- Forms the channel for the latch of a boat's hopper, under the roof of a recess. 3,000 a year.
- Datum: that roof, and the upright axis of the latch's crank.
- A slide, 26 mm wide, lies from 28.7 to 2.4 mm aft of the axis and moves 7 mm forward. Its underside is 13.35 mm below the roof.
- Two bolts run on the same level, and reach from 20 to 33 mm aft of the axis. The hopper's doors rest on their tips and press down with 7.2 N in all.
- The doors end about 30 mm aft of the axis.
- Screw bosses in the roof: 21.5 mm to each side, at 11 mm aft and 3 mm ahead of the axis, for 2.9 mm thread-forming screws.
- The recess is 57 mm wide and ends 10.5 mm ahead of the axis.
- Lake water comes and goes.

Slide and bolts need a floor and two sides; the recess already gives a roof. The cover is therefore a channel with a flange, in ABS, open at the top and toward the doors. It leaves the mould without slides, and its aft mouth leans 3° so that the core can shut off there.

Inside it is 26.5 mm wide, which gives the slide 0.25 mm on each side, and its floor lies 0.05 mm under it. At the fore end 0.8 mm remain beyond the 7 mm stroke, so the crank sets the end and not the wall. Walls are 2 mm thick.

The bolts lever on the floor's aft edge with 7.2 N x 11.5 / 8 = 10.4 N, which puts 10.4 N x 36 / 19 = 20 N on the aft pair of screws. The flange is 3 mm thick and 52 x 24 mm, which keeps it clear of the recess's walls. Four screws let slide and bolts come out together.

The part in FreeCAD (millimetres):

```python
"""Latch cover. Channel in which slide and bolts run, open toward the doors; its flange lies against the roof of the bay, at z = 0."""

import math
import FreeCAD as App
import Part
from FreeCAD import Vector

WIDE_HOLE = 3.4
SHUT_OFF = 3
BAY_Z = 116.3
PIN_D = 3
HINGE_Z = BAY_Z - PIN_D / 2
DOOR_T = 3
DOOR_DROP = 2.8
FLANGE_T = 3
LATCH_SCREW_X, LATCH_SCREW_Y = 21.5, (277, 291)
CRANK_Y = 288
CRANK_R = 7
BOLT_T = 6
SLIDE_W = 26
SLIDE_Y = (-28.7, -2.4)
SLIDE_Z = HINGE_Z - DOOR_DROP - DOOR_T - BOLT_T - 0.05
COVER_WALL, SLIDE_ROOM = 2, 0.8  # room past the end of the crank's stroke
SIDES = (-1, 1)


def slope(degrees):
    return math.tan(math.radians(degrees))


def rounded_rectangle(w, l, r, z, at):
    """The outline of a rectangle w x l with corners of radius r, centred on at."""
    arcs = [
        Part.makeCircle(r, Vector(at[0] + sx * (w / 2 - r), at[1] + sy * (l / 2 - r), z), Vector(0, 0, 1), a, a + 90)
        for sx, sy, a in ((1, 1, 0), (-1, 1, 90), (-1, -1, 180), (1, -1, 270))
    ]
    edges = []
    for arc, following in zip(arcs, arcs[1:] + arcs[:1]):
        edges += [arc, Part.makeLine(arc.Vertexes[-1].Point, following.Vertexes[0].Point)]
    return Part.Wire(edges)


def tapered(w, l, r, z0, z1, draft, at=(0, 0)):
    """A rounded rectangle w x l at z0 that widens toward z1 by its draft."""
    grow = abs(z1 - z0) * slope(draft)
    wires = [rounded_rectangle(w + 2 * g, l + 2 * g, r + g, z, at) for z, g in ((z0, 0), (z1, grow))]
    return Part.makeLoft(wires, True, True)


def ahead_of_mouth(shape):
    """What lies ahead of the open end of the cover, which leans forward away from z = 0."""
    low, high = [Vector(-50, SLIDE_Y[0] - z * slope(SHUT_OFF), z) for z in (-50, 50)]
    outline = Part.makePolygon([low, high, Vector(-50, -100, 50), Vector(-50, -100, -50), low])
    return shape.cut(Part.Face(outline).extrude(Vector(100, 0, 0)))


CHANNEL_FLOOR = SLIDE_Z - BAY_Z - 0.05


def latch_channel(grow, top):
    """The slide's channel, or with grow its outside."""
    aft, fore = SLIDE_Y[0] - 2, SLIDE_Y[1] + CRANK_R + SLIDE_ROOM + grow
    return tapered(SLIDE_W + 0.5 + 2 * grow, fore - aft, 0.2 + grow / 2, CHANNEL_FLOOR - grow, top, 0.7, (0, (aft + fore) / 2))


cover = ahead_of_mouth(latch_channel(COVER_WALL, 0))
flange = tapered(2 * LATCH_SCREW_X + 9, LATCH_SCREW_Y[1] - LATCH_SCREW_Y[0] + 10, 3, -FLANGE_T, 0, 1, (0, sum(LATCH_SCREW_Y) / 2 - CRANK_Y))
cover = cover.fuse(flange).removeSplitter()
cover = cover.cut(latch_channel(0, 1))
for s in SIDES:
    for y in LATCH_SCREW_Y:
        cover = cover.cut(Part.makeCylinder(WIDE_HOLE / 2, FLANGE_T + 2, Vector(s * LATCH_SCREW_X, y - CRANK_Y, -FLANGE_T - 1)))

result = cover.removeSplitter()
Part.show(result)
```
